At the front of a surgical microscope's arm, a round disc stands above a welded aluminium guard plate. Two short posts carry it. Heights are from the plate's upper face.

- Guard plate: 4 mm thick and 46 mm deep from front to back. Each post stands in the middle of that depth, 38 mm from the centre line; the plate will be cut to suit.
- Disc: 3 mm thick, its underside at +8 mm, removable, held by one M6 screw from above on each post.
- Each post also offers an M10 female thread from below, its mouth at −34 mm.
- Load: a 40 N push on the disc in any direction.
- Painted with the guard; wiped with disinfectant.
- 200 posts a year.

One turned post through the plate serves both sides and needs a single weld. The material is aluminium 5052, as it has to weld to an aluminium guard.

The length is set: 8 mm above and 34 below make 42 mm. Both threads are drilled from their own ends, M6 to 13 mm and M10 to 16 mm. With the run-out for the taps the holes take 16 and 20.5 mm, drawn with flat ends. The drills' points go 1.5 and 2.6 mm deeper, so 1.4 mm of solid metal stays between them at the centre and no liquid can pass through.

The diameter is 22 mm. It leaves 6 mm of wall round the M10 thread and 8 mm round the M6 hole, which is where the weld's heat goes in. A push of 40 N at the disc hardly loads it. Both ends have 1 mm chamfers.

CAD program (FreeCAD, mm):

```python
"""Guard boss. z is the height above the floor; the guard plate's upper face lies at z = 1699."""

import FreeCAD as App
import Part
from FreeCAD import Vector

UP = Vector(0, 0, 1)
DOWN = Vector(0, 0, -1)
PITCH = {2: 0.4, 2.5: 0.45, 3: 0.5, 4: 0.7, 5: 0.8, 6: 1, 8: 1.25, 10: 1.5, 20: 2.5, 24: 3}
GUARD_BOSS = (22, 1665, 1707)


def drill(shape, place, direction, d, depth):
    return shape.cut(Part.makeCylinder(d / 2, depth, place, direction))


def tap(shape, place, direction, d, depth):
    """A blind tapped hole; it has three pitches of core hole beyond its thread."""
    shape = drill(shape, place, direction, d, depth)
    return drill(shape, place, direction, round(d - PITCH[d], 1), depth + 3 * PITCH[d])


d, z0, z1 = GUARD_BOSS
boss = Part.makeCylinder(d / 2, z1 - z0, Vector(0, 0, z0))
boss = boss.makeChamfer(1, [e for e in boss.Edges if isinstance(e.Curve, Part.Circle)])
boss = tap(boss, Vector(0, 0, z0), UP, 10, 16)
boss = tap(boss, Vector(0, 0, z1), DOWN, 6, 13)

result = boss
Part.show(result)
```
